A row of seed funnels hangs beside a beam on a seeding machine and comes off daily for washing. This part joins the two and comes off with the funnels, without tools.

Requirements, measured from the beam's top face and its near side, with y from the funnels' middle:
- Beam 20 mm wide with a slot along the middle of its top; M5 knurled screws hold this part down at y ±124.
- The funnel block's flat back is 20 mm out from the beam's near side. It has M4 threads at y ±110, 14 mm below the beam's top.
- Funnel row axis 30 mm out from the beam; the funnels weigh 2 N, but allow 50 N for a hand leaning on them.
- Nothing lower than 28 mm below the beam's top.
- Washed often.
- One per machine, 20 a year.

One face lies flat on the beam and the other stands upright against the block, so stock angle fits: 40 x 25 x 3 aluminium, sawn to 276 mm and drilled. It can be washed with the funnels and needs no coating.

The 40 mm leg spans the 20 mm gap and then covers the beam's full 20 mm, which seats the funnels level each time they go back. Its 5.5 mm holes sit over the slot, 30 mm from the heel. The other leg hangs down behind the block and ends 22 mm below the beam's top, within the limit. Its 4.5 mm holes are 17 mm below the angle's own top, with 5.75 mm of metal under them.

Only the two knurled screws hold the leg down, each 14 mm from an end, so a hand leaning on the funnels beside one of them bends little more than the 28 mm of leg around that screw. With 50 N on the funnels' axis, the stress at the beam's edge is 50 x 30 / (28 x 3² / 6) = 36 MPa, and the usual 6063-T6 angle yields at about 170. Strength is no concern; 3 mm is there for firm seats under the screws.

The part in CadQuery (millimetres):

```python
"""Drop angle. The origin is its heel, 3 above the beam's top and 20 out from its near side; x points to the beam, z up."""

import cadquery as cq

CLEAR = {3: 3.4, 4: 4.5, 5: 5.5, 6: 6.6}
BEAM = 20
MID_X = 22
MID_Z = 170
CELL = 27.5
FUNNEL_X = -18
FUNNEL_W = 20
FUNNEL_LOW = 153
FUNNEL_SCREW_Y = 4 * CELL
FUNNEL_SCREW_Z = 13
DROP_ANGLE, THUMB_Y = (40, 25, 3, 276), 124
DROP_ANGLE_X, DROP_ANGLE_TOP = FUNNEL_X + FUNNEL_W / 2, MID_Z + BEAM / 2 + DROP_ANGLE[2]


def angle_bar(size):
    """A stock angle (leg, leg, wall, length) along y with its heel on the origin."""
    a, b, t, length = size
    return (
        cq.Workplane("XZ")
        .polyline([(0, 0), (a, 0), (a, -t), (t, -t), (t, -b), (0, -b)])
        .close()
        .extrude(length / 2, both=True)
    )


result = (
    angle_bar(DROP_ANGLE)
    .copyWorkplane(cq.Workplane("XY"))
    .pushPoints([(MID_X - DROP_ANGLE_X, s * THUMB_Y) for s in (-1, 1)])
    .circle(CLEAR[5] / 2)
    .cutBlind(-DROP_ANGLE[2])
    .copyWorkplane(cq.Workplane("YZ"))
    .pushPoints([(s * FUNNEL_SCREW_Y, FUNNEL_LOW + FUNNEL_SCREW_Z - DROP_ANGLE_TOP) for s in (-1, 1)])
    .circle(CLEAR[4] / 2)
    .cutBlind(DROP_ANGLE[2])
)
```
